Where the cable loom of a drone's nose or tail arm enters the body, this part must keep out water that runs along the arm. The loom, a braided bundle 10.2 mm across, passes through the middle of a 22 mm hole in a cast wall 5 mm thick; the hole is that large because the loom's plugs go through first, and the seal is fitted from inside the body afterwards. The loom shifts a little whenever the arm is folded, the outside is hosed down daily, and 40,000 are needed a year.

The seal has to fill the ring between a 10.2 mm loom and a 22 mm hole and still give when the loom moves, so it is a soft plug of EPDM.

The body is 23.2 mm across, so the hole squeezes it by 1.2 mm and closes it on the loom. Its first millimetre tapers to 20.8 mm, which lets a thumb start it. The body is 5 mm deep, the full thickness of the wall. A flange 26.2 mm across and 1.2 mm thick stops it at the inner face and gives a grip for pulling it out.

The bore equals the loom at 10.2 mm. A knife cut after moulding lets the plug go round a loom whose plugs are already fitted, and butyl fills the gaps between the wires there.

It is pressed in a shut mould that parts under the flange, so no flash lies on the sealing face.

The part in build123d (millimetres):

```python
"""Cable seal."""

import math
from build123d import *

END_WALL = 5
CABLE_HOLE = 22
ARM_LOOM = 10.2
CUT = Mode.SUBTRACT


def tan(degrees):
    return math.tan(math.radians(degrees))


def outline(points, corner=0):
    turning = sum(a[0] * b[1] - b[0] * a[1] for a, b in zip(points, [*points[1:], points[0]]))
    with BuildSketch() as sketch:
        Polygon(*(points if turning > 0 else points[::-1]), align=None)
        if corner:
            fillet(sketch.vertices(), corner)
    return sketch.sketch


def boss(places, d, start, end, draft=0, plane=Plane.XY, mode=Mode.ADD):
    """Round bosses or holes, d across at their start."""
    height = abs(end - start)
    one = Solid.make_cone(d / 2, d / 2 - height * tan(draft), height) if draft else Solid.make_cylinder(d / 2, height)
    add([plane.location * Pos(x, y, start) * Rot(180 * (end < start), 0, 0) * one for x, y in places], mode=mode)


def turned(profile, plane=Plane.XY, mode=Mode.ADD):
    """Revolves (radius, height) corners about the plane's normal."""
    revolve(plane.location * (Plane.XZ * outline(profile)), Axis(plane.origin, plane.z_dir), mode=mode)


CENTRE = [(0, 0)]
hole = CABLE_HOLE
depth = END_WALL
ways = [(0, 0, ARM_LOOM)]
cup = 0
squeeze = 0.6

r = hole / 2 + squeeze
with BuildPart() as part:
    turned([(0, -depth), (hole / 2 - 0.6, -depth), (r, 1 - depth), (r, 0), (r + 1.5, 0), (r + 1.5, 1.2), (0, 1.2)])
    if cup:
        boss(CENTRE, hole - 3, 1.2, -cup, 3, mode=CUT)
    for x, y, d in ways:
        boss([(x, y)], d, -depth, 2, mode=CUT)

result = part.part
```
